We need a holder for two cable sockets inside the base of a bench robot. Service staff plug the axis cables in here from the front.

- It sits on the front edge of an upright steel frame, 12 mm thick. Two M3 threads lie on the middle of that edge, 20 mm apart. Their midpoint is the datum.
- The socket centres are 15 and 30.5 mm to one side of the datum, at the same height.
- Each socket body is 9.6 mm wide and 22 mm high, with a front flange 27 mm high. It snaps into a panel 1.5 mm thick.
- On the socket side, the base wall is 39.8 mm from the datum.

The only load is a hand pushing and pulling plugs at service. The place is dry and indoors. The other side of the machine has the same arrangement in mirror image. We need 600 a year.

The hand at the plugs sets the thickness: the piece is a flat plate of 3 mm stainless 304. Laser cutting makes the outline, both windows and the screw holes in one pass, and nothing needs bending.

The sockets snap into 1.5 mm, so a 6 mm cutter then mills a slot down the back of each window, 26 mm long and 1.5 mm deep. This leaves 1.5 mm of metal where the sockets' catches grip; they are 4 mm wide and measure 23.2 mm over both.

Each window is 9.8 x 22.2 mm, which gives the socket body 0.1 mm all round. A web of 5.7 mm stays between the windows. The plate is 34 mm high, so the 27 mm flanges bear fully on it and 5.9 mm of metal remains above and below each window.

It is 44.5 mm wide and ends 39 mm from the datum, 0.8 mm short of the base wall. Two 3.4 mm holes take the M3 screws.

A flat plate with its holes and slots symmetrical about mid-height can be turned upside down, so one piece serves both sides of the machine.

A firm push or pull is taken as 100 N on the outer plug. This acts 20.4 mm beyond the near edge of the inner window, where only two strips, each 5.9 mm high, carry it. In a plate of 1.5 mm, 2,040 N mm on a section modulus of 4.43 mm³ would make 460 MPa, and 304 yields at about 230 MPa. At 3 mm the modulus is 17.7 mm³ and the stress 115 MPa. At the slot, 4 mm of each strip keeps its full thickness, and 1,550 N mm on 12 mm³ makes about 130 MPa, the highest in the plate. A pull also bends it across the screw holes, 30.5 mm from the load: 3,050 N mm on 40.8 mm³ makes 75 MPa.

The M3 screws are 6 mm long, so 3 mm of each is in the frame. The sockets sit 1.5 mm further forward than they would on a 1.5 mm plate.

The model, in CadQuery:

```python
"""Socket plate."""

import cadquery as cq

SIDES = (-1, 1)
CLEARANCE = {2.5: 2.9, 3: 3.4, 4: 4.5, 5: 5.5, 6: 6.6}
BASE_T = 1.5  # the sockets snap into this
LOOM_X = (122, 137.5)
LOOM_BODY = (9.6, 22)
LOOM_PLATE_X, LOOM_PLATE_H, LOOM_SCREWS = (101.5, 146), 34, 20
LOOM_PLATE_T, CATCH_SLOT = 3, (26, 6)  # thick enough for a 100 N pull; length and width of the slots milled for the sockets' catches
FRAME_X = 107


def make_socket_plate():
    """Screwed to the frame's front edge; the axis cables are plugged in here. The datum midway between the screws lies at
    x = 107, y = 0; the sockets lie toward +x, y runs along the frame's edge, and the front face is z = 0."""
    sockets = [(x, 0) for x in LOOM_X]
    plate = (
        cq.Workplane("XY")
        .moveTo(sum(LOOM_PLATE_X) / 2, 0)
        .rect(LOOM_PLATE_X[1] - LOOM_PLATE_X[0], LOOM_PLATE_H)
        .extrude(-LOOM_PLATE_T)
        .edges("|Z")
        .fillet(2)
    )
    windows = (
        cq.Workplane("XY")
        .pushPoints(sockets)
        .rect(LOOM_BODY[0] + 0.2, LOOM_BODY[1] + 0.2)
        .extrude(-LOOM_PLATE_T)
    )
    # from the back, behind the metal that the catches grip
    catches = (
        cq.Workplane("XY")
        .workplane(offset=-BASE_T)
        .pushPoints(sockets)
        .slot2D(*CATCH_SLOT, angle=90)
        .extrude(BASE_T - LOOM_PLATE_T)
    )
    screws = (
        cq.Workplane("XY")
        .pushPoints([(FRAME_X, s * LOOM_SCREWS / 2) for s in SIDES])
        .circle(CLEARANCE[3] / 2)
        .extrude(-LOOM_PLATE_T)
    )
    return plate.cut(windows).cut(catches).cut(screws)


result = make_socket_plate()
```
